This wall closes the right side of a robot's battery bay and stiffens its base, taking up to 83 N m of bending at x = -123. With x rearward, y to the right and z up from the floor under the drive axle, the base's top is at z = 135 and has slots of 16.2 x 3.2 mm at x = -140, 110 and 250, y = 101.5; the bay's side is at y = 100, and 9 mm high edge strips meet the wall at y = 102, x = ±294. An electronics tray stands on feet at z = 227, out to y = 118, near x = -160 and 200, and an M4 screw from below holds it at x = 204, y = 111. A clip with an M4 screw at x = 125, z = 172 holds three motor leads, which enter the bay near x = 181, z = 152 to 160. Hands reach in here during service; 300 a year.

Standing on edge, a thin sheet makes a deep beam. At 2 x 88 mm its modulus is 2 x 88² / 6 = 2,580 mm³, so 83 N m gives 32 MPa. I cut it from 2 mm S235 by laser and bend it.

Towards both ends it steps down to a 9 mm strip that runs on to x = ±294, where it meets the edge strips. Three tabs, 2.5 mm deep, set it in the base.

The tray needs support only near its ends, so the top edge is bent outward in two places, 49 and 55 mm long, to ledges at z = 227. Bent outward, they leave the bay's full width free. The rear ledge has a 4.5 mm hole for the tray's screw.

The leads pass through a slot of 19 x 39 mm with 5 mm corners, and a 5.4 mm hole takes the clip's clinch nut. Above the base, the wall's outline, its ledges and the slot have a 0.3 mm chamfer on both faces. A chamfer on the outline alone, from the top of the 9 mm strip up to the ledges, would leave sharp edges at the slot, the ledges and the strip's ends, which can cut the technician's fingers and chafe the leads.

CAD program (CadQuery, mm):

```python
"""Right wall."""

import cadquery as cq

SIDES = (-1, 1)  # left, right
CLEAR = {3: 3.4, 4: 4.5, 5: 5.5, 6: 6.6, 8: 9.0}
SHEET = 2  # the wall's thickness; every bend has an inside radius of one thickness
EDGE_BREAK = 0.3  # brushed round the outline, the ledges and the lead slot; the wall is too large to tumble
CLINCH = {3: (4.2, 6.3, 1.5), 4: (5.4, 7.9, 2)}  # self-clinching nuts: hole in the sheet, body, height
TAB = 16
TAB_H = 2.5
BASE_Z, BASE_T = 132, 3
FLOOR_Z = BASE_Z + BASE_T
RIB_H = 9
WING_X = 294
WALL_TAB_X = (-140, 110, 250)
BAY_Y, LEDGE_Z, LEDGE_Y = 102, 227, 118  # outer face of the walls; the ledges that carry the tray
WALL_TOP = LEDGE_Z - 2 * SHEET
WALL_SHAPE = [(-WING_X, FLOOR_Z), (WING_X, FLOOR_Z), (WING_X, FLOOR_Z + RIB_H), (285, FLOOR_Z + RIB_H), (285, 152, 3), (255, 152, 3),
              (215, 192, 5), (215, WALL_TOP), (-201, WALL_TOP), (-201, 165, 5), (-222, FLOOR_Z + RIB_H, 3), (-WING_X, FLOOR_Z + RIB_H)]
LEDGES = ((-201, -152), (160, 215))
WALL_SLOT_AT, WALL_SLOT = (181, 163), (19, 39)
TRAY_SCREWS = [(204, s * 111) for s in SIDES]
CLIP_AT = (125, 172)

brushed = True

y = BAY_Y - SHEET / 2
outer = cq.Workplane("XZ", origin=(0, BAY_Y, 0))

wall = outer.polyline([p[:2] for p in WALL_SHAPE]).close().extrude(SHEET)
for p in WALL_SHAPE:
    if len(p) > 2:  # a third number rounds that corner
        wall = wall.edges(cq.selectors.NearestToPointSelector((p[0], y, p[1]))).fillet(p[2])

tabs = (
    cq.Workplane("XY", origin=(0, y, FLOOR_Z))
    .pushPoints([(x, 0) for x in WALL_TAB_X])
    .rect(TAB, SHEET)
    .extrude(-TAB_H)
)
slot = (
    cq.Workplane("XZ", origin=(WALL_SLOT_AT[0], BAY_Y, WALL_SLOT_AT[1]))
    .rect(*WALL_SLOT)
    .extrude(SHEET)
    .edges("|Y")
    .fillet(5)
)
wall = wall.union(tabs).cut(slot)
if brushed:  # the foot stays square on the base
    wall = wall.edges("<Y or >Y").filter(lambda e: e.Center().z > FLOOR_Z + 1).chamfer(EDGE_BREAK)

for x0, x1 in LEDGES:
    ledge = (
        cq.Workplane("YZ", origin=(x0, 0, 0))
        .moveTo(BAY_Y - SHEET, WALL_TOP - 5)
        .lineTo(BAY_Y - SHEET, LEDGE_Z - 2 * SHEET)
        .tangentArcPoint((BAY_Y + SHEET, LEDGE_Z), relative=False)
        .lineTo(LEDGE_Y, LEDGE_Z)
        .lineTo(LEDGE_Y, LEDGE_Z - SHEET)
        .lineTo(BAY_Y + SHEET, LEDGE_Z - SHEET)
        .tangentArcPoint((BAY_Y, LEDGE_Z - 2 * SHEET), relative=False)
        .lineTo(BAY_Y, WALL_TOP - 5)
        .close()
        .extrude(x1 - x0)
    )
    if brushed:
        ledge = (
            ledge.edges("(<X or >X or >Y) and (not |Z)")
            .filter(lambda e: e.Center().z > WALL_TOP)
            .chamfer(EDGE_BREAK)
        )
    wall = wall.union(ledge)

# its edges stay square for the clinch nut
clip_hole = outer.moveTo(*CLIP_AT).circle(CLINCH[4][0] / 2).extrude(SHEET)
screw_hole = (
    cq.Workplane("XY", origin=(0, 0, LEDGE_Z))
    .moveTo(*TRAY_SCREWS[1])
    .circle(CLEAR[4] / 2)
    .extrude(-2 * SHEET)
)

result = wall.cut(clip_hole).cut(screw_hole)
```
